Base of a screw lift column; 160 a year. Heights from the 8 mm shelf that it stands on, centred on the column's axis.

- Shelf: 61 mm hole, four M8 screws on a 96 mm square, which go on into the gearbox below.
- Gearbox: 60 mm centring bore that opens at -8.
- Lift screw: thrust bearing 51205 (47 mm outside, 15 high) with its underside at +3; ball bearing 6003 (35 × 10 mm) from -11 to -1, which must also keep the screw from rising.
- Column tube: 80 mm outside, 66 inside, lower end at +17, held down by four M8 tie screws on a 92 mm circle and set in angle by a 3 mm pin at radius 36.5 on the outer side.
- Sensor holder on the inner side: two M5, 24 mm apart, at +8.5.
- Down load 6.7 kN. The thrust bearing must be greasable from the outer side, through a flush M6 nipple.

This part lines up tube, bearings and gearbox, so all its round seats should share one axis. I mill it in one piece from C45 plate; its flange is 116 mm square and 17 mm thick. The thrust bearing's seat is cut with the tube's register, and the ball bearing's with the gearbox spigot.

The spigot, 59.94 mm, passes the shelf freely and enters the gearbox by 3 mm. Above, a 4 mm high register of 65.94 mm centres the tube.

Between the two bearings a 3.7 mm lip remains. The thrust bearing presses on it from above, mostly over solid metal: 6,700 N on 773 mm² is 9 MPa. The ball bearing comes up against it from below and stops the screw from lifting. The thrust bearing has 0.5 mm of room and centres itself.

A 5 mm grease way runs in from the outer side. Zinc plating protects the rest.

The part in build123d (millimetres):

```python
"""Column foot."""

from math import cos, radians, sin
from build123d import *

FOOT, FOOT_T, FOOT_BOLTS, FOOT_SPIGOT, FOOT_DROP, FOOT_RISE = 116, 17, 96, 60, 11, 4
RADIAL_D = 35
RADIAL_Z = -FOOT_DROP
THRUST_D = 47
THRUST_Z = 3
LIP_D = 30
BARREL_BORE = 66
TIE_PCD = 92
DOWEL_R = 36.5
NIPPLE = (6, 8)
GREASE_WAY = 5
FOOT_NIPPLE = (12, 10)
PITCH = {3: 0.5, 4: 0.7, 5: 0.8, 6: 1, 8: 1.25, 10: 1.5, 12: 1.75, 16: 2}
CLEAR = {3: 3.4, 4: 4.8, 5: 5.5, 6: 6.6, 8: 9}
CUT, UP = Mode.SUBTRACT, (Align.CENTER, Align.CENTER, Align.MIN)


def across(z):
    return Plane.XY.offset(z)


def circle_of(diameter, count, start=0):
    return [(diameter / 2 * cos(radians(start + k * 360 / count)), diameter / 2 * sin(radians(start + k * 360 / count))) for k in range(count)]


def grid(pitch_x, pitch_y, at=(0, 0)):
    return sorted({(at[0] + i * pitch_x / 2, at[1] + j * pitch_y / 2) for i in (-1, 1) for j in (-1, 1)})


def pierce(points, diameter):
    with Locations(*points):
        Circle(diameter / 2, mode=CUT)


def rod(diameter, z0, z1, points=((0, 0),), plane=Plane.XY, mode=Mode.ADD):
    with Locations(*[plane.location * Pos(a, b, min(z0, z1)) for a, b in points]):
        Cylinder(diameter / 2, abs(z1 - z0), align=UP, mode=mode)


def drill(plane, points, diameter, depth):
    rod(diameter, -depth, 0, points, plane, CUT)


def tap_blind(plane, points, size, depth):
    """A blind thread; the core hole goes three pitches deeper."""
    drill(plane, points, size, depth)
    drill(plane, points, round(size - PITCH[size] + 0.01, 1), depth + 3 * PITCH[size])


REGISTER = BARREL_BORE - 0.06
FOOT_SPIGOT_FIT = FOOT_SPIGOT - 0.06
FOOT_R = 8
DOWEL_FIT = 2.98
FOOT_BORES = [(THRUST_D + 4, THRUST_Z + 7), (THRUST_D + 0.5, THRUST_Z), (LIP_D, -FOOT_DROP)]  # from above: diameter, floor; the 51205 centres itself
RADIAL_SEAT = 10.3  # from below: the 6003 floats under the lip, which keeps the screw from lifting
STRIP_SCREWS, STRIP_THREAD = [(-12, FOOT_T / 2), (12, FOOT_T / 2)], 10
FOOT_BACK = Plane(origin=(-FOOT / 2, 0, 0), x_dir=(0, -1, 0), z_dir=(-1, 0, 0))  # the outer side


def grease_way(plane, at, depth):
    drill(plane, [at], *NIPPLE)
    drill(plane, [at], GREASE_WAY, depth)


top = FOOT_T + FOOT_RISE
with BuildPart() as foot:
    with BuildSketch():
        RectangleRounded(FOOT, FOOT, FOOT_R)
        pierce(grid(FOOT_BOLTS, FOOT_BOLTS), CLEAR[8])
        pierce(circle_of(TIE_PCD, 4, 45), 8)
    extrude(amount=FOOT_T)
    rod(FOOT_SPIGOT_FIT, -FOOT_DROP, 0)
    rod(REGISTER, FOOT_T, top)
    for diameter, floor in FOOT_BORES:
        rod(diameter, floor, top, mode=CUT)
    rod(RADIAL_D, RADIAL_Z, RADIAL_Z + RADIAL_SEAT, mode=CUT)
    drill(across(FOOT_T), [(-DOWEL_R, 0)], DOWEL_FIT, FOOT_T)
    tap_blind(Plane.YZ.offset(FOOT / 2), STRIP_SCREWS, 5, STRIP_THREAD)
    grease_way(FOOT_BACK, FOOT_NIPPLE, FOOT / 2 - LIP_D / 2)

result = foot.part
```
